It joins a robot's last drive to its tool flange, and must bend measurably under 200 N or 20 N m in any direction. Distances run from the drive's end face towards the tool; mm.

- Drive: face 78 across, with a 52 spigot 5 long and four 4 mm pins, 3 long, on a 62 circle. A 1.5 mm O-ring lies round the spigot's root, for a chamfer in your bore to squeeze. A clamp with a 73 bore hooks 3.5 behind your face; its band ends at 7.
- Tool flange: seat at 45 in a 31 recess 1 deep, held by four M5 x 25 screws on a 21 circle, put in from the drive's side. Two 6 mm pins on that circle, in line with two of the drive's, stand 5 out of the seat; screws and pins together are 60° apart.
- The flange's mouth, 93 bore, surrounds you from 7.2 to 15.5 and is sealed there with soft 2 mm cord. From there to 44 its bore is 78; touch neither shoulder nor bore.
- Foil gauges, 7 x 5. Their circuit board stands on three M2.5 posts on a 44.6 circle, towards the drive.
- Must endure 64 N m, with peaks of 107.
- 2,000 a year.

To read force in all directions, the load has to cross a few narrow bridges that bend. I join an outer ring, clamped to the drive, to a central hub for the tool flange by three spokes, 120° apart. Three are the fewest that separate all six forces and moments, with a bending and a shear bridge on each.

It is one piece, since any joint in the load path would creep and shift the readings. It is turned from bar; drilled windows and milled slots then leave the spokes standing, 12 mm deep and 6.7 wide at their narrowest. Their flat top, 26 from the drive's face, takes the gauges; the board's posts stand on the ring between them.

I estimate 130 MPa at the spoke roots under 64 N m, to be tested. 7075-T6 endures about 160; 6061 would not last. A 2 mm radius eases the hub's root.

A collar 92.2 across carries the cord in a groove that leaves it 1.7 mm, a squeeze of 15 per cent, so little force bypasses the spokes.

The model, in build123d:

```python
"""Force sensor body. Ring, three gauged spokes and the hub that carries the tool flange. The drive's end face is z = 0 and the tool lies below it, so the brief's distances are negative z here. The wrist's rated 64 N m gives 130 MPa at their roots; the alloy endures 160."""

from math import cos, dist, radians, sin, tan
from types import SimpleNamespace
from build123d import *

TOOL_REACH = 154.3  # from the crossing of J5 and J6 to the tool face
SIZES = dict(
    name=("Large", "Medium", "Small"),
    r=(89, 75, 49.5),  # outer radius of the housing
    out=(141.3, 124.3, 89.3),  # crossing of the axes to the output clamp
    side=(118.7, 94, 70),  # crossing of the axes to the side clamp
    heel=(85, 71, 47),  # outer corner of the elbow
    throat=(13, 9, 7),  # inner corner of the elbow
    band=(17, 16, 14),  # width of the black band
    band_t=(2, 2, 1.6),
    wall=(6.5, 6.5, 5.8),
    port_wall=(9, 7, 5),  # end wall of a port
    shelf_d=(144, 119, 77),  # bore of the shelf that the drive is screwed to
    shelf_t=(22, 19, 12),
    cap_t=(2.4, 2.2, 1.6),
    cap_proud=(0.8, 0.8, 0.7),
    cap_bevel=((1.2, 6), (1.2, 5), (1.1, 4)),  # fall and width of the rim that slopes to the housing's skin
    ledge=(6, 5.5, 4),  # seat of the cap's gasket
    tab=(12, 12, 10),  # width of a snap tab
    nose_w=(6, 5, 4),  # width of the peg that it snaps over
    tab_t=(1.6, 1.6, 1.3),  # a tab is strained by about 2 per cent at most
    catch=(1.5, 1.4, 1.1),  # core and moulding together stray by 0.45, 0.45 and 0.35
    peg_h=(4, 4, 3.2),
    lip_d=(145, 120, 78),  # lips of the clamp joint
    lip_t=(2.4, 2.3, 1.8),  # rim of the conical lip
    port_lip=(4.4, 4.1, 3.5),  # a port's lip is flat, and its mate's has the whole wedge
    neck_d=(137, 113, 72),
    pilot_d=(108, 88, 52),
    pin=(6, 5, 4),  # pins that clock a clamp joint; its friction carries the torque
    shim=(0.15, 0.15, 0),  # friction shim between the faces, for which the conical lip's face stands back
    clamp_screw=((6, 20), (5, 16), (4, 12)),  # at 8.5, 5 and 3 N m they close the faces with 61, 43 and 31 kN
    clamp_root=(1, 1, 0.5),  # radius in the corners of the clamp's groove, whose floor clears the lips by as much
    clamp_x=(80, 66.8, 43.4),  # clamp screw from the axis
    clamp_seat=(7, 6, 5.5),  # its head from the split
    clamp_pocket=(12, 10, 8),
    flange_t=(17, 15.5, 13.5),  # output flange
    flange_floor=(2, 0.5, -1),  # floor of its relief
    out_screw=((6, 20), (5, 20), (3, 16)),
    out_seal=((160, 7), (135, 6), (86, 4)),  # outer diameter and width
    seal_lead=(2, 1.8, 1.3),  # rise of the cone that leads its lip onto the track
    gear=(40, 32, 20),  # frame size of the hat-type strain wave gear
    gear_d=(170, 142, 90),
    gear_l=(51, 42, 29),
    gear_pcd=(158, 132, 84),
    gear_screw=((6, 55), (5, 45), (3, 30)),
    keep_screw=((4, 40), (4, 35), (3, 25)),  # holds gear and motor together out of the housing
    race_w=(30, 24.5, 17.5),  # outer ring of the crossed roller bearing
    roller=(8, 7, 4.5),
    rollers=(44, 40, 40),
    brim_t=(4.5, 3.5, 3),  # flexspline's brim
    brim_d=(140, 116, 74),  # pilot inside the brim
    ring_d=(135, 110, 70),  # toothed output ring
    ring_pcd=(122, 100, 62),
    teeth_w=(17, 14, 10),
    bearing=((50, 65), (40, 52), (25, 37)),  # motor shaft bearings
    shaft_bore=(40, 30, 19),
    retainer=((48.9, 3, 0.8), (39, 2.4, 0.65), (24.3, 1.7, 0.55)),  # spiral ring: groove, width and thickness
    shaft_seal=((60, 80, 8), (45, 60, 7), (30, 40, 4)),
    key=((4, 10), (4, 10), (2, 6)),  # DIN 6885 A
    stator_d=(115, 94, 60),
    stack=(40, 30, 18),  # stacked and wound to order
    gap_d=(87, 70, 43),  # stator's bore
    rotor_bore=(72, 57, 33),
    winding=(5.5, 5.5, 3.5),  # height of the end windings
    rim=(2.8, 2.4, 1.8),  # bare rim of the stack
    slots=(24, 24, 18),
    poles=(28, 28, 20),
    case_d=(134, 113, 74),
    case_flange=(8, 8, 5),
    notch=(12, 10, 8),  # way for the motor and brake leads
    plate_t=(7, 6, 5),
    brake_d=(112, 92, 58),
    brake_l=(23, 14, 11),
    brake_pcd=(102, 83, 52.5),
    brake_screw=((4, 30), (3, 20), (2.5, 16)),
    post=((4, 30), (4, 25), (3, 18)),  # board standoffs
    post_pcd=(125, 104, 67),
    board_d=(136, 115, 75),
    peg_d=(3, 3, 1.7),  # holes for the sockets' pegs
    pegs=([(59.3, 8.4), (59.3, -8.4)], [(50.8, 3.85), (50.8, -3.85)], [(-7.8, 30), (-7.8, 25)]),
    terminals=([(-16, 41), (-18, 55), (-2, 34)], [], []),  # for the ring lugs of U, V and W; the smaller motors have plugs
    sink=((27, 9, 50), (18, 8, 44), (12, 6.4, 27)),  # heat bridge: its tip from the axis, leg and width
    guide=((37, 32), (27, 22), (16.5, 13)),  # cable guide tube
    guide_bearing=((35, 44, 5), (25, 32, 4), (15, 21, 4)),  # 6707, 6705 and 6702 carry its far end
    guide_press=(0.07, 0.06, 0.04),  # its interference in the output flange, IT7
    encoder_d=(56, 46, 31),  # output encoder ring
    nut_d=(74, 64, 47),  # collar of the motor encoder ring
    nut_slot=((6, 2.5), (6, 2.5), (5, 1.5)),  # width and depth of its slots
    grommet=((25, 4.5), (18, 3.5), (14, 3.5)),  # hole and bore
)
FLANK = 25  # conical lips, degrees
PORT_CHAMFER = 2.1
SLIP = 0.06  # clearance of the hub in the tool flange's recess, on the radius
PIN_OUT, PIN_PLAY, PIN_DEPTH = 3, 0.1, 5  # a pin meets its hole 2 after the spigot has entered
SEAL_CONE = 25  # degrees
SEAL_RIM = 2.5
BEARING_W = 7
SHAFT_NOSE = 2  # beyond the front bearing, for the retaining ring
WINDING_ROOM = 3
READER = (6, 8, 3)  # encoder read head
READER_GAP = 0.8
PINS = 4
CLEAR = {2.5: 2.9, 3: 3.4, 4: 4.5, 5: 5.5, 6: 6.6}
GASKET_T = 2
COVERS = {"Large": SimpleNamespace(height=63, rise=6), "Small": SimpleNamespace(height=35, rise=3.5)}
TOOL_FLOOR = 21
TOOL_MOUTH = 93
SPOKES, SPOKE_Z, SPOKE_T, SPOKE_ROOT = 3, -26, 12, 2
WINDOW_D, WINDOW_AT, WINDOW_ANGLE = 10, 20.5, 24
HUB_D, HUB_PCD, HUB_PIN, HUB_SLOT, SLOT_ANGLE = 31, 21, 6, 4, 32
HUB_SCREW = (5, 25)
HUB_SCREW_ANGLES = (60, 120, 240, 300)
COLLAR_W = 8
CORD_GROOVE = 3
CORD_ROOM = 1.7
TOOL_POST_PCD = 44.6
TOOL_POST = (2.5, 10)


def stacked(s):
    """Adds the heights of a joint's parts above its output clamp."""
    s.mouth = s.band / 2 + SEAL_RIM
    s.gear_top = s.flange_t + s.gear_l
    s.race_z = s.gear_top - s.brim_t - s.race_w
    s.cam_top = s.flange_t + s.teeth_w + 1
    s.shelf = s.gear_top + s.case_flange
    s.stack_z = s.shelf + 1 + s.winding
    s.winding_top = s.stack_z + s.stack + s.winding
    s.case_top = s.winding_top + WINDING_ROOM
    s.plate_top = s.case_top + s.plate_t
    s.brake_z = s.plate_top - 1
    s.bearing_top = s.brake_z
    s.hub_top = s.bearing_top + s.key[1] + 1.5
    s.counter_top = s.brake_z + 0.12 * s.brake_l
    s.disc_t = 0.2 * s.brake_l
    s.magnet_z = s.brake_z + s.brake_l / 2
    s.relief_z = s.flange_t - BEARING_W - SHAFT_NOSE - 0.8
    s.guide_z = s.flange_floor - 1.5
    s.board_z = s.plate_top + s.post[1]
    s.track_z = s.board_z - READER[2] - READER_GAP
    s.shaft_top = s.track_z - 2.4
    s.tracks = (s.encoder_d / 2 - 3, s.encoder_d / 2 + 4)
    s.cam_bore, s.hub_bore = s.bearing[0] + 2, s.bearing[0]
    s.key_seats = [(s.cam_bore, (s.flange_t + s.cam_top) / 2), (s.hub_bore, (s.bearing_top + s.hub_top) / 2)]
    s.key_depth = 0.6 * s.key[0]
    s.pitch_d = s.gear * 2.54
    s.lip_root = s.lip_t + (s.lip_d - s.neck_d) / 2 * tan(radians(FLANK))
    s.port_chamfer = PORT_CHAMFER - s.shim
    s.rebate = s.cap_t + GASKET_T - s.cap_proud
    s.gear_thread = s.race_z + s.gear_screw[1] - s.shelf + 2
    s.head_sink = s.out_screw[0] + 0.5
    s.tube_bore = s.pilot_d - 10
    s.pin_seat = 2 * s.pin - PIN_OUT + 0.5
    s.track_start = s.band / 2 + s.seal_lead / tan(radians(SEAL_CONE))
    return s


LARGE, MEDIUM, SMALL = (stacked(SimpleNamespace(**{key: row[k] for key, row in SIZES.items()})) for k in range(3))
for size in (LARGE, MEDIUM, SMALL):
    size.cover = COVERS.get(size.name)
TOOL_FACE = SMALL.out - TOOL_REACH
UP = (Align.CENTER, Align.CENTER, Align.MIN)
DOWN = (Align.CENTER, Align.CENTER, Align.MAX)


def polar(r, angle, z=0):
    return (r * cos(radians(angle)), r * sin(radians(angle)), z)


def corners(profile):
    """A closed profile of (r, z); a third number chamfers that corner, and a bare number is the radius of an arc."""
    out = []
    for k, p in enumerate(profile):
        if isinstance(p, tuple) and len(p) == 3:
            for q in (profile[k - 1], profile[(k + 1) % len(profile)]):
                share = p[2] / dist(p[:2], q[:2])
                out.append((p[0] + (q[0] - p[0]) * share, p[1] + (q[1] - p[1]) * share))
        else:
            out.append(p)
    return out


def section(profile):
    """The sketch of such a profile, to be revolved about z."""
    points = corners(profile)
    with BuildSketch(Plane.XZ) as sketch:
        with BuildLine():
            last, radius = points[0], None
            for p in points[1:] + points[:1]:
                if not isinstance(p, tuple):
                    radius = p
                    continue
                RadiusArc(last, p, radius) if radius else Line(last, p)
                last, radius = p, None
        make_face()
    return sketch.sketch


def pin_places(s):
    return [Pos(polar(s.ring_pcd / 2, k * 360 / PINS)) for k in range(PINS)]


def flat_lip(s, at=0):
    """A port's half of a clamp joint, from its face at z = at down to the edge of the band."""
    lip, neck = s.lip_d / 2, s.neck_d / 2
    return [(lip, at, 0.4), (lip, at - s.port_lip), (neck, at - s.port_lip), (neck, at - s.band / 2)]


def pin_sockets(s):
    """The holes below a port's face that the pins slip into."""
    r = (s.pin + PIN_PLAY) / 2
    with BuildPart() as socket:
        revolve(section([(0, 0), (r + 0.3, 0), (r, -0.3), (r, -PIN_DEPTH), (0, -PIN_DEPTH)]), Axis.Z)
    return [place * socket.part for place in pin_places(s)]


def sensor_body_profile(s=SMALL):
    edge, collar, front, groove = -s.band / 2, TOOL_MOUTH / 2 - 0.4, SPOKE_Z - SPOKE_T, TOOL_MOUTH / 2 - CORD_ROOM
    near, far, hub = edge - (COLLAR_W - CORD_GROOVE) / 2, edge - (COLLAR_W + CORD_GROOVE) / 2, HUB_D / 2 - SLIP
    return [(0, SPOKE_Z), (s.pilot_d / 2, SPOKE_Z), (s.pilot_d / 2, 0, s.port_chamfer), *flat_lip(s), (collar, edge), (collar, near), (groove, near), (groove, far),
            (collar, far), (collar, edge - COLLAR_W, 0.5), (s.neck_d / 2 - 3, edge - COLLAR_W), (s.neck_d / 2 - 3, front, 0.5),
            (hub + SPOKE_ROOT, front), -SPOKE_ROOT, (hub, front - SPOKE_ROOT), (hub, TOOL_FACE + TOOL_FLOOR - 1, 0.4), (0, TOOL_FACE + TOOL_FLOOR - 1)]


SPOKE_ANGLES = [60 + k * 360 / SPOKES for k in range(SPOKES)]
s = SMALL

with BuildPart() as sensor:
    revolve(section(sensor_body_profile()), Axis.Z)
    with BuildSketch(Plane.XY.offset(SPOKE_Z)):
        for angle in SPOKE_ANGLES:
            with Locations(polar(WINDOW_AT, angle - WINDOW_ANGLE), polar(WINDOW_AT, angle + WINDOW_ANGLE)):
                Circle(WINDOW_D / 2)
            SlotArc(Edge.make_circle((HUB_D + HUB_SLOT) / 2, start_angle=angle + 180 / SPOKES - SLOT_ANGLE, end_angle=angle + 180 / SPOKES + SLOT_ANGLE), HUB_SLOT)
    extrude(amount=-SPOKE_T - SPOKE_ROOT, mode=Mode.SUBTRACT)
    add(pin_sockets(s), mode=Mode.SUBTRACT)
    with Locations(*[polar(HUB_PCD / 2, angle, SPOKE_Z) for angle in HUB_SCREW_ANGLES]):
        Hole(CLEAR[HUB_SCREW[0]] / 2)
    with Locations((0, 0, TOOL_FACE + TOOL_FLOOR - 1)):
        with PolarLocations(HUB_PCD / 2, 2):
            Cylinder(HUB_PIN / 2, HUB_PIN + 1.5, align=UP, mode=Mode.SUBTRACT)
    with Locations((0, 0, SPOKE_Z)):
        with PolarLocations(TOOL_POST_PCD / 2, SPOKES):
            Cylinder(TOOL_POST[0] / 2, SPOKE_T, align=DOWN, mode=Mode.SUBTRACT)

result = sensor.part
```
